We need the ram of a terminal crimping applicator: the slide that carries the upper tools through a 30 mm press stroke, 120 times a minute. Dimensions in mm, back from the slideway's front plane and down from the press face:
- Slideway: ground channel, 32 wide, 39 deep.
- Press button: fits a T-slot 15/22 wide, enters from the front, centre 23 back.
- Dial journals: 12 diameter, 17.3 down, to 24 back; 7 diameter, 38.3 down, to 16 back.
- Dial screws: M3, one on each journal's axis, threaded in behind the journal.
- Index pins for the dials: 1.5 diameter, 10 long, pointing forward. Upper: 4.3 left of centre, 17.3 down, front end 22.8 back; lower: 2.14 right of centre, 43.5 down, front end 0.8 back.
- Crimpers: 15.95 wide, to 5.58 back; behind them a sliding hold-down, 15 × 3.5.
- Crimper screw: M5, 65.8 down.
- Punch: front 17.6 back, top 72.3 down, two M4 screws 8 apart at 77.3.
- Roller arm: 10 wide, 3 right of centre, 37 back, M5 screw 12.3 down.
- Grease nipple: side wall, 57.8 down with the ram up.

The upper dial passes up to 15 kN to the press face. 600 a year.

This slide must carry 15 kN and still run freely. It is milled from 42CrMo4, whose nitrided skin resists wear over a tough core; threads are cut before nitriding. Ground to 31.97 × 38.97 mm, it has 0.03 mm of play each way.

The T-slot has a 3.5 mm lip over a 4.3 mm head space. That leaves a roof of 17.3 − 6 − 7.8 = 3.5 mm above the upper dial's bore. It is the doubtful place, and an overload test must prove it.

A groove 16 mm wide and 5.6 mm deep guides the crimpers. A step 15.08 mm wide behind it guides the hold-down. Below the body a 21 mm tongue continues; its rear face places the punch, and the body's underside takes the punch's thrust.

The roller arm sits in a slot 2 mm deep, so it cannot turn on its single screw. A groove 3.2 mm wide leads grease from the nipple round both sides and the back.

The part in OpenSCAD (millimetres):

```openscad
// Ram, at the bottom of its stroke. y runs back from the slideway's front plane;
// z runs up from the press bed, and the press face lies at z = SHUT.

$fn = 96;

eps = 0.01;

SHUT = 135.8;
FIT = 0.04;
GROUND_FIT = 0.03;
PITCH = 22;
TAB = 0.4;
COARSE = [[3, 0.5], [4, 0.7], [5, 0.8], [6, 1], [8, 1.25], [12, 1.75]];
WAY_X = 16;
WAY_Y = 39;
GREASE_Z = 78;
GREASE_GROOVE = [3.2, 0.8];
RAM_BOTTOM = 63.5;
TONGUE_X = 10.5;
TONGUE_Z = 53.5;
// T-slot for the press button, which passes over the dial
NECK_W = 15;
HEAD_W = 22;
SLOT_Y = 23;
LIP_Z = SHUT - 3.5;
SLOT_Z = 128;
BLADE_W = 16;
THIN = 2.5;
THICK = 3.5;
SPACER_T = 1.5;
INS_Y = -2;
SPACER_Y = INS_Y + THIN + FIT;
COND_Y = SPACER_Y + SPACER_T + FIT;
GROOVE_Y = COND_Y + THICK + FIT;
DEEP_Y = GROOVE_Y + THICK + FIT;  // bed of the hold-down
DEEP_Z = 92;
SCREW_Z = 70;
HOLD_W = 15;
HOLD_R = 3.5;
PUNCH_T = 2;
PUNCH_Y = INS_Y + PITCH - TAB - PUNCH_T;
PUNCH_SCREWS = [for (x = [-4, 4]) [x, 58.5]];
ARM_X = [-2, 8];
ARM_Y = WAY_Y - 2;
ARM_Z = 111;
ARM_SCREW_Z = 123.5;
INDEX_D = 1.5;
INDEX_L = 10;
INDEX_DEPTH = 1.2;
INDEX_SEAT = INDEX_D + 0.05;

COND_DIAL_Z = 118.5;
COND_MARKS = 10;
COND_JOURNAL = 12;
COND_FLOOR = 24;
COND_INDEX = [4.3, 24];
COND_PIN = 7.5;

INS_DIAL_Z = 97.5;
INS_MARKS = 8;
INS_JOURNAL = 7;
INS_FLOOR = 16;
INS_INDEX = [5.6, 2];
INS_PIN = 0.5;

side = WAY_X - GROUND_FIT / 2;
front = GROUND_FIT / 2;
rear = WAY_Y - GROUND_FIT / 2;
groove_w = GREASE_GROOVE[0];
groove_t = GREASE_GROOVE[1];
key_w = ARM_X[1] - ARM_X[0] + 2 * FIT;
arm_mid = (ARM_X[0] + ARM_X[1]) / 2;

function turned(y, z, a) = [y * cos(a) - z * sin(a), y * sin(a) + z * cos(a)];

// The pin's front end.
function index_pin(dial_z, index, pin, marks) =
    let (t = turned(0, -index[0], pin * 360 / marks))
    [t[0], index[1] - INDEX_DEPTH, dial_z + t[1]];

function both(half) = [-half, half];

module block(x, y, z) {
    translate([x[0], y[0], z[0]])
        cube([x[1] - x[0], y[1] - y[0], z[1] - z[0]]);
}

// A slot along y, centred on the origin.
module slot(centers, width) {
    hull()
        for (y = both(centers / 2))
            translate([0, y]) circle(d = width);
}

// Extrudes an XZ profile from y0 to y1.
module extrude_y(y0, y1) {
    translate([0, y1, 0])
        rotate([90, 0, 0])
            linear_extrude(y1 - y0) children();
}

// Holes along y; way is 1 towards the rear, -1 towards the front.
module bore(places, way, d, depth) {
    for (p = places)
        translate(p)
            rotate([-90 * way, 0, 0])
                translate([0, 0, -eps])
                    cylinder(d = d, h = depth + eps);
}

// A blind thread, drilled three pitches deeper.
module tapped(places, way, size, depth) {
    pitch = lookup(size, COARSE);
    bore(places, way, size, depth);
    bore(places, way, size - pitch, depth + 3 * pitch);
}

module t_slot() {
    translate([0, 0, SLOT_Z]) {
        linear_extrude(SHUT - SLOT_Z + eps) slot(2 * SLOT_Y, NECK_W);
        linear_extrude(LIP_Z - SLOT_Z) slot(2 * SLOT_Y, HEAD_W);
    }
}

module hold_down_bed() {
    w = HOLD_W / 2 + FIT;
    extrude_y(-eps, DEEP_Y)
        hull() {
            translate([-w, TONGUE_Z - eps]) square([2 * w, 1]);
            for (x = both(w - HOLD_R))
                translate([x, DEEP_Z - HOLD_R]) circle(r = HOLD_R);
        }
}

module grease_groove() {
    translate([0, 0, GREASE_Z - groove_w / 2])
        linear_extrude(groove_w)
            difference() {
                translate([-WAY_X, 0]) square([2 * WAY_X, WAY_Y]);
                translate([-WAY_X + groove_t, -eps])
                    square([2 * (WAY_X - groove_t), WAY_Y - groove_t + eps]);
            }
}

difference() {
    union() {
        block(both(side), [front, rear], [RAM_BOTTOM, SHUT]);
        block(both(TONGUE_X), [front, PUNCH_Y], [TONGUE_Z, RAM_BOTTOM + eps]);
    }
    t_slot();
    block(both(BLADE_W / 2), [-eps, GROOVE_Y], [TONGUE_Z - eps, SLOT_Z + eps]);
    hold_down_bed();
    // keys the arm
    extrude_y(ARM_Y, WAY_Y + eps)
        translate([arm_mid, SHUT]) slot(2 * (SHUT - ARM_Z), key_w);
    // leads grease round sides and back
    grease_groove();

    bore([[0, GROOVE_Y, COND_DIAL_Z]], 1, COND_JOURNAL, COND_FLOOR - GROOVE_Y);
    bore([[0, GROOVE_Y, INS_DIAL_Z]], 1, INS_JOURNAL, INS_FLOOR - GROOVE_Y);
    bore([[0, COND_FLOOR, COND_DIAL_Z]], 1, 3, WAY_Y);
    bore([index_pin(COND_DIAL_Z, COND_INDEX, COND_PIN, COND_MARKS)], 1, INDEX_SEAT, WAY_Y);
    tapped([[0, INS_FLOOR, INS_DIAL_Z]], 1, 3, 8);
    bore([index_pin(INS_DIAL_Z, INS_INDEX, INS_PIN, INS_MARKS)], 1, INDEX_SEAT, INDEX_L);
    tapped([[0, DEEP_Y, SCREW_Z]], 1, 5, 9);
    tapped([[arm_mid, ARM_Y, ARM_SCREW_Z]], -1, 5, 8);
    bore([for (s = PUNCH_SCREWS) [s[0], DEEP_Y, s[1]]], 1, 4, PUNCH_Y - DEEP_Y + eps);
}
```
